White eyes are needed for a black ABS toy head, one each side of the beak: 200,000 a year. Take the head's upright axis as x = y = 0, with y forward. Near the eyes the head is close to a sphere of radius 65.5 mm, centred on that axis at z = 134; higher up it falls away faster, and at z = 145 it lies 0.3 mm inside that sphere. For each eye it has two 2.5 mm holes along y, at x = ±21 and z = 134 ± 7.5, through a 1.6 mm wall. The helmet's opening round the face leaves room from z = 91 to 161 and to x = ±50.

The pupil must look dark and sit slightly toward the beak. A child will pick at the edge; the eye has to stay on under 70 N. Left and right should come from the same tool.

If the pupil is a hole, the black head shows through it and no second colour is needed. The eye is then a white ring, 18 by 22 mm, with a 9 mm hole set 1.5 mm toward the beak. It is symmetric top to bottom, so turning it over makes the other eye.

Its back is a sphere of radius 65.55 mm, which leaves 0.05 mm for cement at the eye's mid-height. At the top edge the gap grows to about 0.3 mm, too wide for a thin solvent cement and open to a fingernail. So the cement must be a two-part acrylic that fills such a gap, and it must fill the edge all round. The face is concentric, 2.2 mm further out. The cemented area is π × 9 × 11 − π × 4.5² = 247 mm², so 70 N is only 0.3 MPa if the pull is even; peeling at the edge must be tested.

Two pegs, 2.44 mm across, pass through the head's wall above and below the pupil. They place the eye and add cement area. I mould it in ABS, which cements well to the ABS head.

The model, in CadQuery:

```python
"""Right eye; the origin is on the head's axis, at the brief's z = 134."""

import math
import cadquery as cq

GLUE = 0.06
REACH = 80  # past every shell
HEAD_R = 65.5  # the head's radius at z = 134
EYE_X, EYE_SIZE, EYE_T, PUPIL_D, EYE_PEG = 21, (9, 11), 2.2, 9, (7.5, 2.5)

r = HEAD_R + 0.05
y = math.sqrt(r**2 - EYE_X**2)

outline = (
    cq.Workplane("XZ", origin=(EYE_X, 0, 0))
    .ellipse(*EYE_SIZE)
    .moveTo(-1.5, 0)
    .circle(PUPIL_D / 2)
    .extrude(-REACH)
)
pegs = (
    cq.Workplane("XZ", origin=(EYE_X, y - 4, 0))
    .pushPoints([(0, -EYE_PEG[0]), (0, EYE_PEG[0])])
    .circle((EYE_PEG[1] - GLUE) / 2)
    .extrude(-4.7)
)
eye = (
    cq.Workplane("XY")
    .sphere(r + EYE_T)
    .cut(cq.Workplane("XY").sphere(r))
    .intersect(outline)
    .union(pegs)
)

result = eye
```
